Design the seat for a pressure relief device on top of an oil-filled steel housing. The device has a flange 270 across and 17 thick, held by six M12 x 40 screws on a 235 circle. Its gasket is a nitrile ring, 153 inside and 177 outside, 4 mm thick; it should be squeezed to 3 mm, with the flange then resting metal to metal.

The seat is welded on plate 10 or 20 mm thick, over a 110 mm opening that must stay free. It has to hold full vacuum, and 0.7 bar from inside, outdoors. One product carries two, so 120 a year.

The screws reach 40 - 17 = 23 mm into the seat, so it is a ring 24 mm thick, tapped right through. The threads lie outside the gasket, so the ring needs a sealing weld at its bore as well as round its rim, or gas could creep under it and up the screws. The two bores are flush, which leaves no corner for a fillet, and a bead on square edges would stand in the opening. So the ring's lower bore edge has a 4 mm chamfer, cut before it is welded on: with the plate it makes a groove for this weld, and the bead is then dressed flush.

The gasket sits in a groove 3 mm deep, which sets its squeeze whatever the fitter's torque. Rubber doesn't compress in volume: its section is 12 x 4 = 48 mm², so the groove is made 19 mm wide, 57 mm², and leaves it room to spread. The groove ends 19.5 mm short of the threads.

The ring is 280 across, 5 mm beyond the flange all round, with a 110 bore to match the opening. It is laser-cut from mild steel plate with 1 mm to spare. The holes are drilled and tapped before it is welded on: the plate would close them, and a tap's lead would leave the last 3 mm or so without full thread, where the screws stop only 1 mm short of the plate. Welding pulls the ring out of flat, so the face and groove are cut afterwards, and the threads are cleaned with a tap.

The model, in build123d:

```python
"""Cover pad."""

from functools import cache
from math import cos, radians, sin
from build123d import *

RIGHT = (1, 0, 0)
BACK = (0, 1, 0)
UP = (0, 0, 1)
GASKET = 3
GROOVE_W = 19
TANK_L = 4690
MID_Y = TANK_L / 2
RIM_Z = 3770
RIM_T = 20
COVER_Z = RIM_Z + RIM_T
COVER_T = 20
TOP_Z = COVER_Z + COVER_T
HV_X, HV_SPACING, HV_LEAN = -515, 1620, 13
TURRET_L = 157
TURRET_RING_T = 38
RING_T = 24  # the seat's thickness, once faced after welding
BORE_CHAMFER = 4  # the groove for the sealing weld at the bore, whose bead is dressed flush
LV_X = 715
LV_PITCH = 910
LV_TURRET_L = 110
LV_RING_D = 280
LV_YS = [MID_Y + k * LV_PITCH for k in (-2, -1, 0, 1)]
RELIEF_BOLTS = 6

class HV:
    flange, circle, bolts, bolt, bolt_l, flange_t, neck, hole, seal = 440, 350, 6, 16, 45, 22, 85, 186, 260
    sleeve, pocket, tail, tip, core = 170, 570, 256, 100, 124
    length, body, shed, sheds, head, glass, stem, pitch, cap = 1016, 180, 300, 13, 185, 70, 36, 4, (80, 27)


class LV:
    flange, circle, bolts, bolt, bolt_l, flange_t, neck, hole, seal = 270, 235, 4, 12, 40, 17, 40, 110, 165
    sleeve, pocket, tail, tip, core = 100, 520, 156, 76, 62
    length, body, shed, sheds, head, glass, stem, pitch, cap = 326, 100, 175, 7, 165, 60, 30, 3.5, (63, 11.5)


class LUG_WELL:
    d, deep, tapped = 56, 22, 26


SEAT_H = 22
DOME_H = 36
SHIELD_H = 95
BARREL_L = 62
PAD_W = 80
PAD_NECK = 5
ADD = Mode.ADD
CUT = Mode.SUBTRACT


def outline(points, r=0):
    """A polygon, with corners of radius r."""
    with BuildSketch() as s:
        Polygon(*points, align=None)
        if r:
            fillet(s.vertices(), r)
    return s.sketch


def prism(sketch, axis, a, b, mode=ADD):
    """Extrudes a sketch from a to b along an axis. Its u and v are y and z for "x", x and z for "y", x and y for "z"."""
    plane, way = {"x": (Plane.YZ.offset(a), RIGHT), "y": (Plane.XZ.offset(-a), BACK), "z": (Plane.XY.offset(a), UP)}[axis]
    extrude(plane.location * sketch, amount=b - a, dir=way, mode=mode)


def rounds(d, axis, a, b, places=((0, 0),), mode=ADD):
    with BuildSketch() as s:
        with Locations(*places):
            Circle(d / 2)
    prism(s.sketch, axis, a, b, mode)


def holes(d, axis, a, b, places=((0, 0),)):
    rounds(d, axis, a, b, places, CUT)


def turned(profile, r=0, mode=ADD):
    """Revolves a profile of (radius, z) about z."""
    revolve(Plane.XZ.location * outline(profile, r), Axis.Z, mode=mode)


def face_groove(d, z, width=GROOVE_W, depth=GASKET):
    """A seal's groove of mean diameter d, in the face at z."""
    turned([((d + a * width) / 2, z - b * depth) for a, b in ((-1, 0), (-1, 1), (1, 1), (1, 0))], mode=CUT)


def ring(outer, inner, t, hole=0, places=()):
    """A flat ring, disc or tube on z = 0, with a pattern of holes."""
    with BuildPart() as p:
        rounds(outer, "z", 0, t)
        if inner:
            holes(inner, "z", 0, t)
        if hole:
            holes(hole, "z", 0, t, places)
    return p.part


def polar(r, angle, centre=(0, 0)):
    return centre[0] + r * cos(radians(angle)), centre[1] + r * sin(radians(angle))


def circle_of(n, d, start=0):
    return [polar(d / 2, start + 360 * k / n) for k in range(n)]


HV_AXES = [Pos(HV_X, MID_Y + k * HV_SPACING, TOP_Z) * Rot(0, 0, 180 * (k > 0)) * Rot(HV_LEAN * abs(k), 0, 0) for k in (-1, 0, 1)]
HV_RINGS = [place * Pos(0, 0, TURRET_L) for place in HV_AXES]
LV_RINGS = [Pos(LV_X, y, TOP_Z + LV_TURRET_L * (k > 0)) for k, y in enumerate(LV_YS)]
RELIEF_HOLES = circle_of(RELIEF_BOLTS, LV.circle, 180 / RELIEF_BOLTS)


def sealing_pad(outer, bore, seal, bolts):
    with BuildPart() as p:
        add(ring(outer, bore, RING_T, 12, bolts))
        face_groove(seal, RING_T)
    return p.part


@cache
def make_cover_pad():
    """Takes a relief device."""
    foot = LV.hole / 2 + BORE_CHAMFER
    with BuildPart() as p:
        add(sealing_pad(LV_RING_D, LV.hole, LV.seal, RELIEF_HOLES))
        turned([(0, 0), (foot, 0), (0, foot)], mode=CUT)  # a 45 degree cone chamfers the lower bore edge
    return p.part


for b in (HV, LV):
    b.seat_z = b.neck + b.length
    b.glass_z = b.seat_z + SEAT_H
    b.dome_z = b.glass_z + b.glass
    b.top_z = b.dome_z + DOME_H
    b.nut_z = b.top_z + b.cap[1]
    b.terminal_z = b.nut_z + b.stem / 2
    b.pad_z = b.terminal_z + BARREL_L + PAD_NECK + PAD_W / 2
    b.shield_z = -b.pocket - b.tail
    b.lug_z = b.shield_z - SHIELD_H + LUG_WELL.deep
HV.places = [place * Pos(0, 0, TURRET_RING_T) for place in HV_RINGS]
LV.places = [place * Pos(0, 0, RING_T) for place in LV_RINGS]

result = make_cover_pad()
```
